Datum: motor axis on the deck's top, z up, mm.

- Body of a small roller pump for reagent. Lab staff open its lid to change the tube.
- Deck: 4 thick, 22.1 hole on the axis; the motor's pilot fills the lower 2. Motor shaft 5. M3 screws reach the motor from above at (−15.5, ±15.5).
- Wheel: 29 across, z 5 to 12. Its set screw, at z 8.5, is reached from −x.
- Lid: rests at z 12, covers x −23 to 20.5, carries the track. It swings 150° on a 4 mm shoulder screw (M3 thread) at (0, 20.8) and needs stops both ways. A 4 mm pin locks it at (−9.5, −20), entering 3.5.
- Tube: 2.1 outside, leaves toward +x at y ±14.25, z 15, with collars against creep.
- Leaks of water or ethanol must run out at −x, never down the shaft.
- 400 a year.

Acetal withstands water and ethanol and mills cleanly, and at 400 a year it needs no mould.

The block is 53 × 52.6 mm and 22 mm high, but only the end wall at +x and a stub of the −y side keep full height. The rest is cut to z 12 for the lid. The stub stops the shut lid; the end wall stops the open one and holds the tube. Each tube end presses through a 1.8 mm slit into a 2.2 mm seat, so it goes in from above and can't climb out.

The wheel turns in a 30.6 mm well with a 2 mm floor. A 7 mm channel toward −x drains leaks and lets a hex key in to the set screw. Round the shaft a collar rises 2.5 mm above the floor, so a leak leaves by the channel first.

A 1.8 mm spigot centres the body in the deck's hole, just above the motor's own pilot.

CAD program (CadQuery, mm):

```python
"""Pump housing."""

import math
import cadquery as cq

MOTOR_PITCH = 31
PUMP_X, PUMP_H, PUMP_FLOOR, PUMP_COLLAR, PUMP_SPIGOT, PUMP_SEAT = (-23, 30), 22, 2, 4.5, 1.8, 8.5
HOSE_Z = 15
PUMP_TUBE = 2.1
ROLLER_D = 9
ROLLER_AT = 9.5
ROTOR_Z = 5
ROTOR_H = 7
TRACK = ROLLER_AT + ROLLER_D / 2 + 1.3  # the rollers close the tube to 0.8 of its two walls
HOSE_R = TRACK - PUMP_TUBE / 2
LID_Z = ROTOR_Z + ROTOR_H
LID_LUG = 5.5
LID_SEAT = 1.8
LID_OPEN = 150
LID_PIVOT, PUMP_W, PLUNGER_AT, PLUNGER_TRAVEL = (0, TRACK + LID_LUG), 2 * (TRACK + 2 * LID_LUG), (-9.5, -20), 4
PIVOT_BORE = 4.1


def tan(degrees):
    return math.tan(math.radians(degrees))


def patch(x, y, z):
    """A block over the given spans, as tall as the housing."""
    return (
        cq.Workplane("XY", origin=(sum(x) / 2, sum(y) / 2, z))
        .rect(x[1] - x[0], y[1] - y[0])
        .extrude(PUMP_H)
    )


LID_STOP = LID_LUG * tan(LID_OPEN / 2)  # the open lid meets the end wall, which begins here

housing = patch(PUMP_X, (-PUMP_W / 2, PUMP_W / 2), 0).edges("|Z").fillet(3)
housing = housing.union(cq.Workplane("XY").circle(11).extrude(-PUMP_SPIGOT))

# room for the lid, which shuts on the side wall
housing = housing.cut(patch((-PUMP_W, 0), (-PUMP_W, PUMP_W), LID_Z))
housing = housing.cut(patch((-PUMP_W, LID_STOP), (-20, PUMP_W), LID_Z).edges("|Z").fillet(3.5))

housing = housing.cut(cq.Workplane("XY", origin=(0, 0, PUMP_FLOOR)).circle(TRACK).extrude(PUMP_H))
# a leak runs out here to the sump, and a key reaches the wheel's set screw
housing = housing.cut(patch((-PUMP_W, 0), (-3.5, 3.5), PUMP_FLOOR))
# keeps a leak off the motor's shaft
housing = housing.union(cq.Workplane("XY").circle(5).extrude(PUMP_COLLAR))

# the tube is squeezed through a slit into its seat
hose_end = cq.Workplane("YZ", origin=(PUMP_X[1], 0, HOSE_Z))
seats = (
    hose_end.pushPoints([(side * HOSE_R, 0) for side in (-1, 1)])
    .circle((PUMP_TUBE + 0.1) / 2)
    .extrude(-10)
)
slits = (
    hose_end.pushPoints([(side * HOSE_R, (PUMP_H - HOSE_Z) / 2) for side in (-1, 1)])
    .rect(PUMP_TUBE - 0.3, PUMP_H - HOSE_Z)
    .extrude(-10)
)
housing = housing.cut(seats).cut(slits)

result = (
    housing.copyWorkplane(cq.Workplane("XY", origin=(0, 0, LID_Z)))
    .pushPoints([(0, 0)])
    .hole(6)
    .pushPoints([(-MOTOR_PITCH / 2, side * MOTOR_PITCH / 2) for side in (-1, 1)])
    .cboreHole(3.4, 6, LID_Z - PUMP_SEAT)
    .pushPoints([LID_PIVOT])
    .cboreHole(3, PIVOT_BORE, LID_SEAT)
    .pushPoints([PLUNGER_AT])
    .hole(PIVOT_BORE, PLUNGER_TRAVEL + 1)
)
```
